Two runner blocks of a linear guide get their grease from one tube that lies between them.

- The blocks' end faces are 50 mm apart. Each has an M6 port, 6 mm deep, on the common axis.
- The tube is centred between them, 33 mm long with a 6.5 mm bore. Grease enters at its middle.
- One connector is needed at each end of the tube.
- The blocks are brought in sideways after tube and connectors are in place, so each connector must first retreat wholly out of its port's way.
- The blocks' spacing varies slightly, and this must not open the seal.
- Seal: O-ring 4 x 1.5 mm. Pressure: 10 bar.
- Only a thin open-ended spanner reaches the gap.

Plan for 600 a year.

The connector has to screw into one part and slide in the other. One end is an M6 stud 5 mm long, with 3.4 mm of thread. The other is a 6.4 mm spigot that slides in the tube's 6.5 mm bore, so small errors in spacing only move the seal along.

The gap between block and tube is (50 - 33) / 2 = 8.5 mm, and this sets the hexagon. To clear the port the union moves back a little over 5 mm, and a 3 mm hexagon then just fits. It measures 8 mm across flats.

The spigot ends 15.5 mm from the block's face, so 7 mm of it stays in the tube. The O-ring sits at 13 mm, 4.5 mm inside. Its groove is 4.1 mm in diameter, which leaves 1.2 mm for the 1.5 mm cord: a squeeze of 0.3 mm.

Free-cutting brass suits a small turned part with a thread, grooves and a 2 mm bore. A relief behind the thread lets the hexagon seat on the block.

The model, in CadQuery:

```python
"""Grease union. Screwed into a runner block's port, whose face is z = 0; the O-ring on its spigot seals in the tee's bore."""

import math

import cadquery as cq

LEAD_IN = 0.5
TEE_D = 10
UNION_THREAD, UNION_FLATS, UNION_HEX, UNION_L, UNION_D, UNION_BORE = 5, 8, 3, 15.5, 6.4, 2
UNION_RELIEF_D, UNION_RELIEF_W, SEAL_D, SEAL_W, SEAL_AT = 4.6, 1.6, 4.1, 2, 13

part = (
    cq.Workplane("XY")
    .polygon(6, UNION_FLATS / math.cos(math.pi / 6))
    .extrude(UNION_HEX)
    .union(cq.Workplane("XY").circle(UNION_D / 2).extrude(UNION_L))
    .union(cq.Workplane("XY").circle(6 / 2).extrude(-UNION_THREAD))
    .faces("<Z or >Z")
    .edges()
    .chamfer(LEAD_IN)
)

for d, z, width in ((UNION_RELIEF_D, -UNION_RELIEF_W, UNION_RELIEF_W), (SEAL_D, SEAL_AT - SEAL_W / 2, SEAL_W)):
    part = part.cut(cq.Workplane("XY", origin=(0, 0, z)).circle(TEE_D / 2).circle(d / 2).extrude(width))

result = part.faces(">Z").workplane(origin=(0, 0, 0)).hole(UNION_BORE)
```
